This cover closes a round floor robot, carries its laser scanner and roofs its exhaust path. Sizes are in mm from the body's centre, x forward, y left, heights above the floor. It meets a chassis wall of radius 164.3 at height 40 and eight posts with tops at 68, drilled for 2.9 screws from below: (131, ±60), (39, −75), (25, 67), (18, ±149), (−66, ±140). The scanner base hangs from it at height 70.8 by four ears at radius 50, at 0, 120, 240 and 275°, and its turret needs an 82 opening. A 308 panel is glued on top at 80.5, with a 52 by 15 key at x 104; its underside has a hollow 9 wide and 0.5 deep at (−50, 0) for a sprue mark. A tank 67 high slides in from behind, up to x −48.5, and its latch hooks behind the cover's skirt. Fan air arrives at x −50, y 38 to 82, and must reach the left flank apart from the electronics. Wheel stops push up with 15 N, under hoods 74.8 high. The cover also keeps the sensors and switches at 0, ±57 and ±73.4° on the chassis wall's pegs, holds the key's board at 72.9 and the tank's two spring contacts at y 86.8 and 93.2, props the air duct's flange at x −43.1 against the tank's push, and stops the roller unit's rise at 46.6. It needs a V-0 plastic; 60,000 a year.

One moulding does all of this if every feature points down. I choose V-0 PC-ABS, injection moulded and opening vertically, with the sprue on the deck at (−50, 0), where the hollow in the glued panel hides its mark.

The deck is 2.5 mm thick and flat for the adhesive, and the skirt is 2 mm. Radial ribs 1.3 mm thick stiffen the deck. They are about half its thickness, so they shouldn't sink its surface. Bosses reach down to the eight posts and the four scanner ears, with 2.4 mm pilots for the screws.

Behind, the skirt stops at 67.9 mm and the ribs at 67.6 mm, so the tank passes with 0.6 mm to spare. Walls 1.4 mm thick run from the fan's outlet over the tank to the left flank and keep the exhaust away from the electronics. Short props stand over the wheel stops, 0.3 mm above the hoods. The 15 N doesn't close that gap: a hood's roof, 1.8 mm of ABS (2200 MPa) spanning 42 mm, has a plate stiffness of about 1220 N·mm and bends by at most 0.013 × 15 × 42² / 1220 = 0.28 mm, even with its edges free to turn. So the hood bears this push itself, and the props take only what harder knocks or creep add, into the deck.

The model, in CadQuery:

```python
"""Top cover."""

import math
import cadquery as cq

DRAFT = 0.6
SIDES = (-1, 1)
BIG_PILOT = 2.4
BIG_BOSS = 5.8
SMALL_PILOT = 1.85
SMALL_BOSS = 4.8
SEAM_Z = 40
SKIRT_R = 164.3
BAND_Z = 67.5
DECK_UNDER = 78
DECK_TOP = 80.5
COVER_POSTS = [(131, 60), (131, -60), (39, -75), (25, 67), (18, 149), (18, -149)]
HORN_POSTS = [(-66, 140), (-66, -140)]
POST_TOP = 68
KEY_X, KEY_LONG, KEY_WIDE, KEY_STEMS, KEY_BAR_Y = 104, 52, 15, (91, 117), 22
KEY_BOARD_Z = 71.3
KEY_BOARD_HOLES = [(76, -8.5), (132, 8.5)]
RIM_SEAT_R = 160.3
WALL_SENSOR_AT = 73.4
BUMP_SWITCH_AT = 57
SWITCH_HIGH = 5.8
WELL = (-42.5, 68, 98.8, 140.7)
HOOD_ROOF = 73
REST_STOP = (-14, -5, 127.2, 128.9)
ROLLER = (-33, 19.5)
FLOAT_PIVOT = (20, 23)
FLOAT = 4
FAN_AT = (26, 22)
DUCT_Z = 53
DUCT_TOP = 64.8
DUCT_X = -45
BULKHEAD_X = -46.2
OUTLET_HALF = 27
PLENUM = (-3.9, 39.4, 82.5)
CHIMNEY = (18.5, 52, 56)
EXHAUST_MOUTH = (-50, 38, 82.5)
PARTITION_X = -3
EXHAUST_WALL = [(-44.5, 37), (-58, 37), (-104, 100), (-104, 125)]       # it leads the air over the tank to the left side panel
TURRET_HOLE = 82
CAP_POSTS = (0, 120, 240)
BASE_TOP = 70.8
BASE_EARS = (*CAP_POSTS, 275)
BASE_EAR_R = 50
TANK_FRONT = -48.5
TANK_NOSE_Y = 104
TANK_OVER = 0.8                             # it can be pushed so far past its place, so that the latch clicks in; its seals then push it back on the hook
TANK_RIM = 55
TANK_TOP = 67
HINGE_Y = 70
CONTACT_Y = 90
CONTACT_PITCH = 6.4


def polar(r, angle, at=(0, 0)):
    return at[0] + r * math.cos(math.radians(angle)), at[1] + r * math.sin(math.radians(angle))


def swung(point, pivot, angle):
    dx, dy = point[0] - pivot[0], point[1] - pivot[1]
    return polar(math.hypot(dx, dy), math.degrees(math.atan2(dy, dx)) + angle, pivot)


def on_circle(r, y):
    """The x of the point of a circle about the origin that lies behind it at y."""
    return -math.sqrt(r * r - y * y)


def outline(*corners):
    """A closed wire through corners (x, y), listed counter-clockwise."""
    return cq.Workplane("XY").polyline(corners).close()


def rect(x0, x1, y0, y1):
    (x0, x1), (y0, y1) = sorted((x0, x1)), sorted((y0, y1))
    return outline((x0, y0), (x1, y0), (x1, y1), (x0, y1))


def rib(a, b, thick):
    angle = math.degrees(math.atan2(b[1] - a[1], b[0] - a[0]))
    return outline(*[polar(thick / 2, angle + turn, end) for end, turn in ((a, -90), (b, -90), (b, 90), (a, 90))])


def spoke(r0, r1, angle, thick):
    return rib(polar(r0, angle), polar(r1, angle), thick)


def prism(sketch, z0, z1, draft=DRAFT):
    """The sketch drawn from z0 to z1; with draft it narrows toward z1."""
    solid = sketch.extrude(abs(z1 - z0), taper=draft)
    return (solid if z1 > z0 else solid.mirror("XY")).translate((0, 0, z0))


def prisms(sketches, z0, z1):
    return cq.Workplane("XY").newObject([prism(s, z0, z1).val() for s in sketches])


def cones(spots, d, z0, z1):
    """Round bosses or holes of diameter d at z0, which narrow toward z1."""
    high = abs(z1 - z0)
    cone = cq.Solid.makeCone(d / 2, d / 2 - high * math.tan(math.radians(DRAFT)), high, cq.Vector(0, 0, 0), cq.Vector(0, 0, z1 - z0))
    return cq.Workplane("XY", origin=(0, 0, z0)).pushPoints(spots).eachpoint(lambda loc: cone.moved(loc), True)


def rib_end(y):
    """Where a rib over the tank ends: at the bulkhead, or at the wall of the exhaust."""
    (x0, y0), (x1, y1) = EXHAUST_WALL[1:3]
    return x0 + (x1 - x0) * (y - y0) / (y1 - y0) if y > y0 else BULKHEAD_X + 1


def duct_prop(y, top, reach):
    """It stands ahead of the flange of the air duct and takes the push of the tank on the outlet seal"""
    x, low, over = DUCT_X + 1.95, DUCT_Z + 2, DUCT_TOP + 2.6
    side = [(x - 1.7, top), (x - 1.6, over), (x, over), (x + 0.15, low + 2), (x + 1, low), (x + 2.8, low), (x + reach, top)]
    prop = cq.Workplane("XZ", origin=(0, y, 0)).polyline(side).close().extrude(2, both=True)
    return prop.intersect(prism(rect(x - 2, x + 10, y - 0.9, y + 0.9), top, low))


def exhaust_outline(grow):
    (x0, _, y), (x1, _, y1), (mouth, right, left) = PLENUM, CHIMNEY, EXHAUST_MOUTH
    plan = outline((x1, y1), (x1, y), (x0 - 2, y), (x0 - 12, 90), (-32, 90), (-40, left), (mouth - 10, left), (mouth - 10, right), (-42, right), (-31, 49), (-20.7, 49))
    return plan.offset2D(grow, "intersection")


fan_y, wall = FAN_AT[1], 2
deck = [(TURRET_HOLE / 2, DECK_TOP), (SKIRT_R - 1.3, DECK_TOP), (SKIRT_R - 0.4, DECK_TOP - 1.5)]
under = [(SKIRT_R - 2.4, DECK_UNDER), (TURRET_HOLE / 2, DECK_UNDER)]
base_ears = [polar(BASE_EAR_R, a) for a in BASE_EARS]
key_pegs = [(x, KEY_BAR_Y + 3) for x in KEY_STEMS]

body = (
    cq.Workplane("XZ")
    .polyline([*deck, (SKIRT_R + 0.05, SEAM_Z + 0.2), (SKIRT_R - wall + 0.05, SEAM_Z + 0.2), *under])
    .close()
    .revolve(360, (0, 0, 0), (0, 1, 0))
    .edges(cq.selectors.RadiusNthSelector(1))
    .fillet(1)
)

# the skirt is short over the tank, and notched for sensors and switches, which it keeps on their pegs
body = body.cut(prism(rect(-200, -20, -200, 200), SEAM_Z, BAND_Z + 0.4))
for angles, wide, top in (((-WALL_SENSOR_AT, WALL_SENSOR_AT), 17, 66), ((-BUMP_SWITCH_AT, BUMP_SWITCH_AT), 17, SEAM_Z + SWITCH_HIGH + 0.2), ((0,), 16, SEAM_Z + 12.2)):
    body = body.cut(prisms([spoke(155, 170, a, wide) for a in angles], SEAM_Z - 1, top))
body = body.union(prisms([spoke(RIM_SEAT_R - 3.8, RIM_SEAT_R - 0.2, s * WALL_SENSOR_AT, 1.5) for s in SIDES], DECK_UNDER + 1, SEAM_Z + 24.2))

# bulkhead ahead of the tank, ribs over it, props over the wheels' stops, stop of the roller unit
x0, x1, y0, y1 = REST_STOP
stop = swung((ROLLER[0] + 2, ROLLER[1] + 23.5), FLOAT_PIVOT, -FLOAT)
body = (
    body
    .union(prisms([rect(x0, x1, s * y0, s * y1) for s in SIDES], DECK_UNDER + 1, HOOD_ROOF + 2.1))
    .union(prism(rect(BULKHEAD_X - 0.15, BULKHEAD_X + 1.95, -TANK_NOSE_Y + 1, TANK_NOSE_Y - 1), DECK_UNDER + 1, DUCT_Z))
    .cut(prism(rect(-50, -40, fan_y - 36, fan_y + 36), 49, TANK_TOP + 0.3))
    .cut(prisms([rect(-50, -40, s * (HINGE_Y - 8), s * (HINGE_Y + 8)) for s in SIDES], 49, 61))
    .cut(prisms([rect(-50, -40, y - 2.15, y + 2.15) for y in [CONTACT_Y + s * CONTACT_PITCH / 2 for s in SIDES]], 49, 61))
    .union(prisms([rect(on_circle(SKIRT_R - 1.4, y), rib_end(y), y - 0.65, y + 0.65) for y in [s * y for s in SIDES for y in (22, 48, 74, 98)]], DECK_UNDER + 1, BAND_Z + 0.1))
    .union(prisms([rect(TANK_FRONT + TANK_OVER - 0.25, BULKHEAD_X + 1, s * 99 - 1, s * 99 + 1) for s in SIDES], DECK_UNDER + 1, TANK_RIM - 1))
    .union(duct_prop(fan_y - OUTLET_HALF - 5.5, DECK_UNDER + 1, 3.9))
    .union(prism(rect(stop[0] - 1.1, stop[0] + 1.1, -62, -50), DECK_UNDER + 1, stop[1] + 0.05))
    .union(prism(rect(stop[0] - 4.5, stop[0] + 4.5, -57, -55.2), DECK_UNDER + 1, stop[1] + 3))
    .union(prisms([spoke(46, SKIRT_R - 1.4, s * a, 1.3) for s in SIDES for a in (21, 42, 77)], DECK_UNDER + 1, DECK_UNDER - 2.5))
)

# exhaust: a rim round the duct, which the deck roofs, and walls from its mouth over the tank and round the left wheel to the vents
rim = prism(exhaust_outline(1.1), DECK_UNDER + 1, DECK_UNDER - 2.5).intersect(prism(rect(BULKHEAD_X, 50, 0, 120), 70, 80, 0))
well_walls = [
    rect(WELL[0] - 2.2, WELL[0] - 0.6, TANK_NOSE_Y - 2, WELL[3]),
    rect(WELL[0] - 2, PARTITION_X + 0.7, WELL[3] - 1.5, WELL[3]),
    rect(PARTITION_X - 0.7, PARTITION_X + 0.7, WELL[3] - 1, WELL[3] + 3),
]
body = (
    body
    .union(rim)
    .cut(prism(exhaust_outline(-0.05), DUCT_Z - 1, DECK_UNDER))
    .union(prisms([rib(a, b, 1.4) for a, b in zip(EXHAUST_WALL, EXHAUST_WALL[1:])], DECK_UNDER + 1, BAND_Z + 0.1))
    .union(prism(rect(BULKHEAD_X - 0.1, WELL[0] - 1.7, TANK_NOSE_Y - 3, TANK_NOSE_Y + 3.4), DECK_UNDER + 1, TANK_RIM + 0.1))
    .union(prisms(well_walls, DECK_UNDER + 1, HOOD_ROOF + 2.1))
    .union(prism(rect(PARTITION_X - 1.1, PARTITION_X + 1.1, WELL[3] + 1.7, SKIRT_R - 1.2), DECK_UNDER + 1, SEAM_Z + 0.2))
)

body = (
    body
    .union(cones(COVER_POSTS + HORN_POSTS, BIG_BOSS + 0.3, DECK_UNDER + 1, POST_TOP))
    .union(cones(base_ears, BIG_BOSS + 0.2, DECK_UNDER + 1, BASE_TOP))
    .union(cones(KEY_BOARD_HOLES, SMALL_BOSS, DECK_UNDER + 1, KEY_BOARD_Z + 1.6))
    .union(cq.Workplane("XY", origin=(0, 0, DECK_UNDER - 4)).pushPoints(key_pegs).circle(1.85 / 2).extrude(5))
    .cut(cones(COVER_POSTS + HORN_POSTS, BIG_PILOT, POST_TOP - 1, DECK_UNDER))
    .cut(cones(base_ears, BIG_PILOT, BASE_TOP - 1, DECK_UNDER + 1.2))
    .cut(cones(KEY_BOARD_HOLES, SMALL_PILOT, KEY_BOARD_Z, DECK_UNDER + 0.7))
    .cut(cq.Workplane("XY", origin=(KEY_X, 0, DECK_UNDER - 1)).slot2D(KEY_LONG + 1.6, KEY_WIDE + 1.6).extrude(DECK_TOP - DECK_UNDER + 2))
)

result = body
```
